In each of two wheel gearboxes of a robotic wheelchair, a worm takes the motor's 2,650 rpm to a bronze wheel of 32 teeth, module 1.5, made for two starts at 10° lead and 33 mm centres. Measured along the worm from the wheel's axis, one double-row bearing of 20 × 42 × 16 begins at 32.5 mm and is the only support; the motor's 10 mm shaft ends at 46.5 mm, with a 4 mm cross pin at 52.5 mm. At peak the wheel pushes the worm along its axis with about 920 N and away from itself with about 340 N, in oil; two worms are needed a year.

With one bearing the worm is overhung, so thread, seat and coupling are one piece of heat-treated 42CrMo4. It is turned and chased, then hardened by induction. The flanks are polished, as they slide on bronze.

The bearing has to pass over the thread to reach its 26 mm shoulder. Full tips would measure 20.3 mm, so I cut them to 19.8. A retaining ring in a groove holds the inner ring on its other side, so thrust is carried both ways.

Behind the 30 mm of thread a 12.5 mm neck lies below the 13.5 mm root, and there the chasing tool runs out. It is the weakest place: about 17 N m at peak gives 90 MPa. The longer of the two grooves ends with the tool's middle 21.5 mm from the wheel's axis. There the tool, 3.6 mm wide at the tips, clears the 19.8 mm collar behind the neck by 1.2 mm; a quarter turn further on, at 23.9 mm, it would nick the collar by as much.

The rear end has a 10.2 mm bore, 12 mm deep, and a 4.2 mm cross slot. Shaft and pin simply push in, so the motor pulls off with no coupling to undo.

The part in CadQuery (millimetres):

```python
"""Worm."""

import math
import cadquery as cq

LEAD_IN = 0.5
K6 = 0.012
B3004 = (20, 42, 16, 27)  # two rows in angular contact: it bears the overhung worm's thrust and tilt
MODULE = 1.5
GEAR_TEETH, PINION_TEETH = 51, 19
STARTS = 2
HELIX = 10
LAY_X = MODULE * (GEAR_TEETH + PINION_TEETH) / 2
WORM_D = STARTS * MODULE / math.sin(math.radians(HELIX))
WORM_LEAD = STARTS * math.pi * MODULE / math.cos(math.radians(HELIX))
WORM_HALF, WORM_NECK, WORM_SEAT_X, WORM_END = 15, 12.5, 85, 109
WORM_CLIP, WORM_CLIP_GROOVE = (19, 25, 1.2), 1.3  # DIN 471 for 20
ABUT_D = 26
MOTOR_SHAFT = 10
DRIVE_PIN = 4


def steps(*lands):
    """Corners (radius, z) of a run of diameters, each given as (d, from, to) or (d, from, to, first chamfer, last chamfer)."""
    points = []
    for d, z0, z1, *chamfers in lands:
        c0, c1 = chamfers or (0, 0)
        points += [(d / 2 - c0, z0), (d / 2, z0 + c0)] if c0 else [(d / 2, z0)]
        points += [(d / 2, z1 - c1), (d / 2 - c1, z1)] if c1 else [(d / 2, z1)]
    return points


WORM_TIP, WORM_ROOT = B3004[0] - 0.2, round(WORM_D - 2.5 * MODULE, 1)  # its tips are cut down so that the bearing passes over them
WORM_SEAT, WORM_L = WORM_SEAT_X - LAY_X, WORM_END - LAY_X
WORM_GROOVE = (WORM_LEAD / STARTS / 2 - 2.5 * MODULE * math.tan(math.radians(20)) + 0.3, 40)  # width at the root, angle
WORM_BEVEL, WORM_NECK_END, WORM_JOURNAL = (WORM_TIP - WORM_ROOT) / 2, WORM_SEAT - 8, WORM_SEAT - 4
WORM_BLANK = steps((WORM_TIP, -WORM_HALF, WORM_HALF, WORM_BEVEL, WORM_BEVEL), (WORM_NECK, WORM_HALF, WORM_NECK_END), (WORM_TIP, WORM_NECK_END, WORM_JOURNAL),
                   (B3004[0] + K6, WORM_JOURNAL, WORM_SEAT + B3004[2], 0.25, 0), (ABUT_D, WORM_SEAT + B3004[2], WORM_L, 0, LEAD_IN))
WORM_SOCKET, WORM_SLOT = (MOTOR_SHAFT + 0.2, 12), (DRIVE_PIN + 0.2, 7)

root, reach = WORM_GROOVE[0] / 2, (WORM_TIP - WORM_ROOT) / 2 + 0.3
mouth = root + reach * math.tan(math.radians(WORM_GROOVE[1] / 2))
helix = cq.Workplane(obj=cq.Wire.makeHelix(WORM_LEAD, WORM_LEAD, WORM_D / 2))
groove = (
    cq.Workplane("XZ")
    .polyline([(WORM_ROOT / 2, -root), (WORM_ROOT / 2 + reach, -mouth), (WORM_ROOT / 2 + reach, mouth), (WORM_ROOT / 2, root)])
    .close()
    .sweep(helix, isFrenet=True)
    # A quarter turn back along the thread, so that the tool runs out in the neck, clear of the collar
    .rotate((0, 0, 0), (0, 0, 1), -90)
    .translate((0, 0, -WORM_LEAD / 4))
)

part = (
    cq.Workplane("XZ")
    .polyline([*WORM_BLANK, (0, WORM_L), (0, -WORM_HALF)])
    .close()
    .revolve(360, (0, 0, 0), (0, 1, 0))
)
for k in range(-3 * STARTS, 2 * STARTS):
    part = part.cut(groove.translate((0, 0, k * WORM_LEAD / STARTS)))

clip_groove = (
    cq.Workplane("XY", origin=(0, 0, WORM_SEAT))
    .circle(ABUT_D / 2)
    .circle(WORM_CLIP[0] / 2)
    .extrude(-WORM_CLIP_GROOVE)
)

socket_d, socket_depth = WORM_SOCKET
socket = (
    cq.Workplane("XZ", origin=(0, 0, WORM_L))
    .polyline([(0, 0), (socket_d / 2, 0), (socket_d / 2, -socket_depth), (0, -socket_depth - 0.3 * socket_d)])
    .close()
    .revolve(360, (0, 0, 0), (0, 1, 0))
)

slot = cq.Workplane("XY", origin=(0, 0, WORM_L - WORM_SLOT[1])).box(ABUT_D + 2, *WORM_SLOT, centered=(True, True, False))

result = part.cut(clip_groove).cut(socket).cut(slot)
```
